The pump tower of a bench chromatography instrument needs a cover on its right side, which goes on after the pump and before the side rail above, and may be splashed with solvent. From the tower's front right corner on the bench (x right, y back, z up, mm), its outside lies at x=0, behind a front column that ends at y=28 with a lip at x=-1.8 reaching to y=34; it meets a base flange at x=-1.5 (M4 at y=44, 91, 236, 378, z=26), a rear panel at y=391.5 (M4 from behind at x=-12, z=100, 260) and, behind the rail, a brace at x=-12.5 (M4 at y=42, z=299) that pulls up with at most 70 N. The rail starts at z=285 and is 7.5 mm thick, two port faces with 4 mm corner radii stand out to x=2 from z=33 to 127, at y=42 to 77 and y=292 to 336, and a line guide is screwed on at y=308, z=26; 800 a year.

A flat cover with openings and a few screw faces suits laser-cut and bent sheet: 1.5 mm DC01 steel, powder-coated against splashes.

The two openings, 36.6 and 45.6 mm wide and 95.6 mm high, leave 0.8 mm all round the port faces, so the panel slides on from the right over the finished pump. A 1.5 mm slit joins the front opening to the lower edge.

At the top the sheet turns in under the rail, 0.4 mm below it, and then up behind it to z=308. This step of 11 mm clears the 7.5 mm rail and brings the sheet to the brace, and the rail then hides that screw.

The front edge stays flat, 0.6 mm from the column and backed by its lip. The top bends start at y=34.6, just behind the lip. A 20 mm flange at the rear carries two clinch nuts, because those screws come from outside and the sheet alone would give M4 only two turns.

CAD program (CadQuery, mm):

```python
"""Side panel."""

import math
import cadquery as cq

X, Y, Z = cq.Vector(1, 0, 0), cq.Vector(0, 1, 0), cq.Vector(0, 0, 1)
T = 1.5  # sheet thickness and inside bend radius
BEND = 2 * T
DEPTH = 393
FRONT_D = 28
HEAD_Z = 285
BACK_Y = DEPTH - T
BRACE_X = -12.5  # where brace and side panel meet
M3_CLEAR = 3.4
M4_CLEAR = 4.5
CLINCH_HOLE = 5.4
FACE_Z = (33, 127)
PUMP_HEAD_Y = (292, 336)
BLOCK_Y = (42, 77)
LINE_GUIDE = (308, 26)


def flange(a, b, out, up, leg):
    """A bend and its leg on a sheet's edge from a to b, which lie on the inner face."""
    plane = cq.Plane(a, out, out.cross(up))
    length = (cq.Vector(b) - cq.Vector(a)).dot(plane.zDir)
    s = math.sqrt(0.5)
    return (
        cq.Workplane(plane)
        .moveTo(0, -T)
        .threePointArc((BEND * s, T - BEND * s), (BEND, T))
        .lineTo(BEND, T + leg)
        .lineTo(T, T + leg)
        .lineTo(T, T)
        .threePointArc((T * s, T - T * s), (0, 0))
        .close()
        .extrude(length)
    )


def port(ys, more):
    return (
        cq.Workplane("YZ", origin=(-T / 2, sum(ys) / 2, sum(FACE_Z) / 2))
        .box(ys[1] - ys[0] + 2 * more, FACE_Z[1] - FACE_Z[0] + 2 * more, 2 * T)
        .edges("|X")
        .fillet(4 + more)
    )


def side_holes(x, points, d):
    return cq.Workplane("YZ", origin=(x - 5, 0, 0)).pushPoints(points).circle(d / 2).extrude(10)


y0, y1, top, step = FRONT_D + 0.6, BACK_Y - BEND, HEAD_Z - 0.4, BRACE_X + BEND

part = (
    cq.Workplane("XY", origin=(-T, y0, 19))
    .box(T, y1 - y0, top - BEND - 19, centered=False)
    .union(flange((-T, y1, 19), (-T, y1, top - BEND - 2), Y, -X, 17))
    # steps in behind the rail
    .union(flange((-T, y0 + 6, top - BEND), (-T, y1 - 2, top - BEND), Z, -X, -step - BEND))
    .union(flange((step, y0 + 6, top), (step, y1 - 2, top), -X, Z, 22))
)

for ys in (BLOCK_Y, PUMP_HEAD_Y):
    part = part.cut(port(ys, 0.8))
part = part.cut(cq.Workplane("XY", origin=(-T, 65, 19)).box(T, 1.5, FACE_Z[0] - 19, centered=False))

back_side = (
    cq.Workplane("XZ", origin=(0, DEPTH + 2, 0))
    .pushPoints([(-12, z) for z in (100, 260)])
    .circle(CLINCH_HOLE / 2)
    .extrude(10)
)
part = (
    part.cut(back_side)
    .cut(side_holes(0, [(y, 26) for y in (44, 91, 236, 378)], M4_CLEAR))
    .cut(side_holes(BRACE_X + T, [(42, 299)], M4_CLEAR))
    .cut(side_holes(-T, [LINE_GUIDE], M3_CLEAR))
)

result = part
```
